Function: close a clamp round a drone's landing leg and hold the leg when it tries to spread.

- The leg is a carbon tube of 20 mm that leans 18.5° outward. It must not be drilled.
- The fixed half of the clamp covers the tube's inboard side and stops 0.5 mm short of the tube's axis. It is 8 mm high, with level top and bottom.
- It has two M2.5 threads, 4.5 mm long, 14.5 mm either side of the tube's axis and square to the tube. Their lines pass the axis at the half's mid-height. The screws are 10 mm long, with heads outboard.
- The leg pushes outward with up to 72 N on a hard landing.
- The two halves should end flush above and below, so that no edge catches a strap or cable.
- We need 1,200 a year, for outdoor use.

The leg's push goes straight into this piece and back through two screws, 36 N each, so size follows the tube and the screws and not strength.

It is a half ring in milled, anodised 6061-T6, bored 20.05 mm with a 1.5 mm wall. It too stops 0.5 mm short of the tube's axis, which leaves a 1 mm gap for the screws to close.

The ears are 4.5 mm thick. Ear, gap and the ear behind add up to 10 mm, the screw's length, so its tip ends flush. The holes are 2.7 mm, clear of the thread, so that tightening draws the cap in.

Top and bottom are level, 8 mm apart and cut 18.5° off square to the bore. The cap therefore ends flush with the fixed half. The ears' corners are rounded at 3 mm.

The part in CadQuery (millimetres):

```python
"""Clamp cap. The origin lies on the tube's axis at the cap's mid-height; z points up along the tube and x outboard,
so the level top and bottom lie 18.5 degrees off the XY plane."""

import cadquery as cq

M25 = 2.5
CLEAR = {M25: 2.7}
COLLAR_WALL = 1.5
BORE_PLAY = 0.05
LUG_HALF = 5
LUG_ROOT = 1.6
LUG_EDGE = 2.9
STRUT_D = 20
LEAN = 18.5
LEG_R = STRUT_D / 2 + COLLAR_WALL
CLAMP_H = 8
CLAMP_PINCH_Y = 14.5
CLAMP_GAP = 1
CLAMP_ROUND = 3
TONGUE_L = 29

CLAMP_PINCHES = [(s * CLAMP_PINCH_Y, 0) for s in (-1, 1)]


def clamp_section():
    """Half of the clamp's ring, drawn out along the leg."""
    length = 2 * TONGUE_L
    lugs = cq.Workplane().box(2 * LUG_HALF, 2 * (CLAMP_PINCH_Y + LUG_EDGE), length).edges("|Z").fillet(1)
    roots = cq.selectors.BoxSelector((-LUG_HALF - 1, -LEG_R, -1), (LUG_HALF + 1, LEG_R, 1))
    half = cq.Workplane().box(length, length, length).translate((CLAMP_GAP / 2 + TONGUE_L, 0, 0))
    return (
        cq.Workplane()
        .cylinder(length, LEG_R)
        .union(lugs)
        .edges("|Z")
        .edges(roots)
        .fillet(LUG_ROOT)
        .cut(cq.Workplane().cylinder(length, (STRUT_D + BORE_PLAY) / 2))
        .intersect(half)
    )


def clamp_slab():
    """The level slice that the cap is cut from; its edges round the ears."""
    return (
        cq.Workplane()
        .box(4 * TONGUE_L, 2 * (CLAMP_PINCH_Y + LUG_EDGE), CLAMP_H)
        .edges("|X")
        .fillet(CLAMP_ROUND)
        .rotate((0, 0, 0), (0, 1, 0), LEAN)
    )


cap = (
    clamp_section()
    .intersect(clamp_slab())
    .copyWorkplane(cq.Workplane("YZ", origin=(LUG_HALF, 0, 0)))
    .pushPoints(CLAMP_PINCHES)
    .hole(CLEAR[M25])
)

result = cap
```
